House the worm drive that tilts a robot's water nozzle. From the tilt axis at the mounting face: the pad, behind the shroud's 2 mm back plate, has four M6 threads (15, 165, 225, 315 degrees) and two 6 mm dowels (−15, 195) on a 70 mm circle. A 25 mm rod on the axis runs in a 25 x 47 x 12 bearing, 6 to 18 mm out, and pulls it toward the pad with 4.5 kN. The worm wheel, 86.3 mm across, is centred 30 mm out; a 10 mm pin on its inner face, 31 mm from the axis, reaches in to 13 mm and must stop after 94 degrees, 47 to either side of straight up. The worm lies 52.2 mm below, in 32 mm bearings, from 44 mm ahead to the motor's face 48 mm behind (four M4 on a 38 mm square). A cap closes the outside, 54 mm out, and the shroud needs two M5 threads: in front, in a face 62 mm ahead (36 out, 53 below), and underneath, in a face 78 mm below (9 out, 45 ahead). Peak torque 120 N m, spray outside, 100 yearly.

The gear mesh depends on how well three bores agree, so the case is milled from 6061, 54 mm thick, and anodised. An 89 mm room, 1.4 mm clear of the wheel, opens outward and takes the cap. Behind it lie the bearing's seat and a 41 mm hole for the rod.

The rod's pull presses the bearing on a 6 mm shoulder and the whole case on its pad, so the water's thrust never loads the screws. The shoulder shears at 4,500 / (π × 47 × 6) = 5 MPa.

Torque goes to the dowels, which stand 67.6 mm apart: 120 / 0.0676 = 1.8 kN each, or 63 MPa in shear. The screw heads are counterbored into the room's floor, clear of the wheel.

In that floor a curved slot, 11 mm wide and 6 mm deep, receives the wheel's pin. Its ends are the stops, so no extra part is needed. The worm's tunnel is bored from the motor's face in one line, with 10 mm of metal beneath it.

The part in CadQuery (millimetres):

```python
"""Tilt case. X runs outward along the tilt axis, with the mounting face at x = 45; Y points to the rear and Z up."""

import math
import cadquery as cq

PITCH = {3: 0.5, 4: 0.7, 5: 0.8, 6: 1, 8: 1.25, 10: 1.5, 12: 1.75, 16: 2}
CLEAR = {3: 3.4, 4: 4.5, 5: 5.5, 6: 6.6, 8: 9, 10: 11, 12: 13.5, 16: 19}
LEAD_IN = 1
FIT = 0.02
B7201 = (12, 32, 10)
B7005 = (25, 47, 12)
TILT_RANGE = (-5, 85)
OVERRUN = 2
END_PIN = (10, 22)
TILT_STOP_R = 31
MODULE = 2
WORM_D = 24
TILT_TEETH = 40
LEAD_ANGLE = math.degrees(math.asin(MODULE / WORM_D))
AXIAL_MODULE = MODULE / math.cos(math.radians(LEAD_ANGLE))
TILT_CENTRES = round((AXIAL_MODULE * TILT_TEETH + WORM_D) / 2, 1) + 0.1
WORM_FRONT = 44
TILT_MOTOR = (45, 78, 48, 19, 4)
DOWEL = (6, 20)
CASE_X, CASE_T, CASE_FRONT, CASE_REAR, CASE_LOW, CASE_ROOM, CASE_PCD, TILT_GEAR_X = 45, 54, -62, 48, -78, 89, 70, 75
BOX_SCREW = (81, -53)
BOX_FOOT_SCREW = (54, -45)


def polar(r, angle):
    return r * math.cos(math.radians(angle)), r * math.sin(math.radians(angle))


def arc_slot(plane, r, angle, swing, width):
    """A slot in which a pin of that width swings both ways about a centre."""
    near, far = r - width / 2, r + width / 2

    def tip(s):
        (u, v), (du, dv) = polar(r, angle + s * swing), polar(width / 2, angle + s * (swing + 90))
        return u + du, v + dv

    return (
        plane.moveTo(*polar(far, angle - swing))
        .threePointArc(polar(far, angle), polar(far, angle + swing))
        .threePointArc(tip(1), polar(near, angle + swing))
        .threePointArc(polar(near, angle), polar(near, angle - swing))
        .threePointArc(tip(-1), polar(far, angle - swing))
        .close()
    )


def tapped(d, depth, spare=3):
    """The cutter for a tapped hole, down from the origin, with the drill's point below the thread."""
    drill, end = d - PITCH[d], depth + spare * PITCH[d]
    point = drill / 2 / math.tan(math.radians(59))
    return (
        cq.Workplane("XZ")
        .polyline([(0, 0), (d / 2, 0), (d / 2, -depth), (drill / 2, -depth), (drill / 2, -end), (0, -end - point)])
        .close()
        .revolve(360, (0, 0), (0, 1))
        .val()
    )


CASE_SHOULDER = CASE_X + 6
CASE_FLOOR = CASE_SHOULDER + B7005[2]
WORM_SEAT = B7201[1] + FIT

CASE_SCREWS, CASE_DOWELS = ([polar(CASE_PCD / 2, angle) for angle in angles] for angles in ((15, 165, 225, 315), (-15, 195)))
CASE_FACE = CASE_X + CASE_T
CASE_OUTLINE = [(CASE_FRONT, CASE_LOW, 6), (CASE_REAR, CASE_LOW, 2), (CASE_REAR, 50, 48), (-50, 50, 48), (-50, -20, 12), (CASE_FRONT, -34, 6)]
CASE_SEAT = B7005[1] - FIT
STOP_SLOT_W, STOP_SLOT_DEPTH = END_PIN[0] + 1, 6
STOP_SLOT_SWING = (TILT_RANGE[1] - TILT_RANGE[0]) / 2 + OVERRUN - math.degrees((STOP_SLOT_W - END_PIN[0]) / 2 / TILT_STOP_R)

# Body, with each corner rounded to its own radius
case = cq.Workplane("YZ", origin=(CASE_X, 0, 0)).polyline([p[:2] for p in CASE_OUTLINE]).close().extrude(CASE_T)
for y, z, r in CASE_OUTLINE:
    case = case.edges(cq.selectors.NearestToPointSelector((CASE_X + CASE_T / 2, y, z))).fillet(r)

# Gear room, bearing seat and shaft opening; room and seat begin with a lead-in
room = (
    cq.Workplane("XY")
    .polyline([
        (CASE_FACE, 0),
        (CASE_FACE, CASE_ROOM / 2 + LEAD_IN),
        (CASE_FACE - LEAD_IN, CASE_ROOM / 2),
        (CASE_FLOOR, CASE_ROOM / 2),
        (CASE_FLOOR, CASE_SEAT / 2 + LEAD_IN),
        (CASE_FLOOR - LEAD_IN, CASE_SEAT / 2),
        (CASE_SHOULDER, CASE_SEAT / 2),
        (CASE_SHOULDER, 41 / 2),
        (CASE_X - 0.5, 41 / 2),
        (CASE_X - 0.5, 0),
    ])
    .close()
    .revolve(360, (0, 0), (1, 0))
)
case = case.cut(room)

# Stop slot, screws and dowels in the floor
floor = cq.Workplane("YZ", origin=(CASE_FLOOR, 0, 0))
case = case.cut(arc_slot(floor, TILT_STOP_R, 90, STOP_SLOT_SWING, STOP_SLOT_W).extrude(-STOP_SLOT_DEPTH))
case = case.copyWorkplane(floor).pushPoints(CASE_SCREWS).cboreHole(CLEAR[6], 11, 7)
case = case.copyWorkplane(floor).pushPoints(CASE_DOWELS).hole(DOWEL[0])

# Taps for the box, in the front and the foot
box_tap = tapped(5, 9)
case = (
    case.copyWorkplane(cq.Workplane("XZ", origin=(0, CASE_FRONT, 0)))
    .pushPoints([BOX_SCREW])
    .cutEach(lambda loc: box_tap.moved(loc), True)
)
case = (
    case.copyWorkplane(cq.Workplane("YX", origin=(0, 0, CASE_LOW)))
    .pushPoints([BOX_FOOT_SCREW[::-1]])
    .cutEach(lambda loc: box_tap.moved(loc), True)
)

# The holes for a worm, its bearings and its motor, all from the rear face
tunnel = (
    cq.Workplane("XY", origin=(TILT_GEAR_X, 0, -TILT_CENTRES))
    .polyline([
        (0, CASE_REAR),
        (WORM_SEAT / 2 + LEAD_IN, CASE_REAR),
        (WORM_SEAT / 2, CASE_REAR - LEAD_IN),
        (WORM_SEAT / 2, -WORM_FRONT),
        (25 / 2, -WORM_FRONT),
        (25 / 2, -WORM_FRONT - 1.5),
        (0, -WORM_FRONT - 1.5),
    ])
    .close()
    .revolve(360, (0, 0), (0, 1))
)
case = case.cut(tunnel)

_, _, _, pitch, screw = TILT_MOTOR
motor_tap = tapped(screw, 2 * screw)
case = (
    case.copyWorkplane(cq.Workplane("ZX", origin=(TILT_GEAR_X, CASE_REAR, -TILT_CENTRES)))
    .rarray(2 * pitch, 2 * pitch, 2, 2)
    .cutEach(lambda loc: motor_tap.moved(loc), True)
)

result = case
```
